At a robot's elbow, a pin passes through the arm and carries a ball stud at each end. On one side the pin has its own shoulder. On the other, something must fill the space between arm and stud and pass on the clamping force.

- Pin shank: 7.97 mm diameter. It ends 22.5 mm from the arm's middle plane, with an M5 thread for the stud.
- Arm face: 6 mm from the middle plane, on a boss 18 mm across.
- The stud's seat, 11 mm across, must stand 23 mm from the middle plane. The ball's centre lies 19.5 mm further out.
- Load on the ball: up to 410 N, square to the pin.
- Must slide on by hand. Moving mass counts.
- 300 a year.

The space from arm to stud is 23 − 6 = 17 mm, and that is the length. The pin ends 0.5 mm short of it, so the stud pulls on this piece and clamps it against the arm instead of bottoming on the pin.

I make it 11 mm across, to carry the whole of the stud's seat, with an 8 mm bore that slides on the shank. At the arm's face the load bends the joint with 410 × 36.5 = 15 N m. If the sleeve took all of that without the pin, it would see 15,000/94 = 160 MPa, about a third of what 7075 takes before it yields. Steel would only add mass at the end of the arm.

It is turned and reamed from bar, then faced to length in a second chucking. One end of the bore has a 0.3 mm lead-in. Black anodising finishes it.

CAD program (FreeCAD, mm):

```python
"""Elbow sleeve. Z = 0 is its end on the arm's face, 6 mm from the arm's middle plane; +Z runs out to the stud."""

import FreeCAD as App
import Part
from FreeCAD import Vector

PAIR = 85  # between the two balls of a pair
BOSS_T = 12
STUD_SEAT = 19.5
SEAT_X = PAIR / 2 - STUD_SEAT  # where a stud seats, from the middle of its pair
PIN_D, PIN_SHANK = 11, 8
UP = Vector(0, 0, 1)


def disc(d, z0, z1):
    return Part.makeCylinder(d / 2, z1 - z0, Vector(0, 0, z0))


def hole(d, depth, mouth, way, lead=0):
    """A hole that runs along way from its mouth, with a lead-in if it takes a fit."""
    bore = Part.makeCylinder(d / 2, depth, mouth, way)
    if lead:
        bore = bore.fuse(Part.makeCone(d / 2 + lead, d / 2, lead, mouth, way))
    return bore


SLEEVE_L = SEAT_X - BOSS_T / 2

sleeve = disc(PIN_D, 0, SLEEVE_L)
sleeve = sleeve.cut(hole(PIN_SHANK, SLEEVE_L, Vector(0, 0, 0), UP, 0.3)).removeSplitter()

result = sleeve
Part.show(result)
```
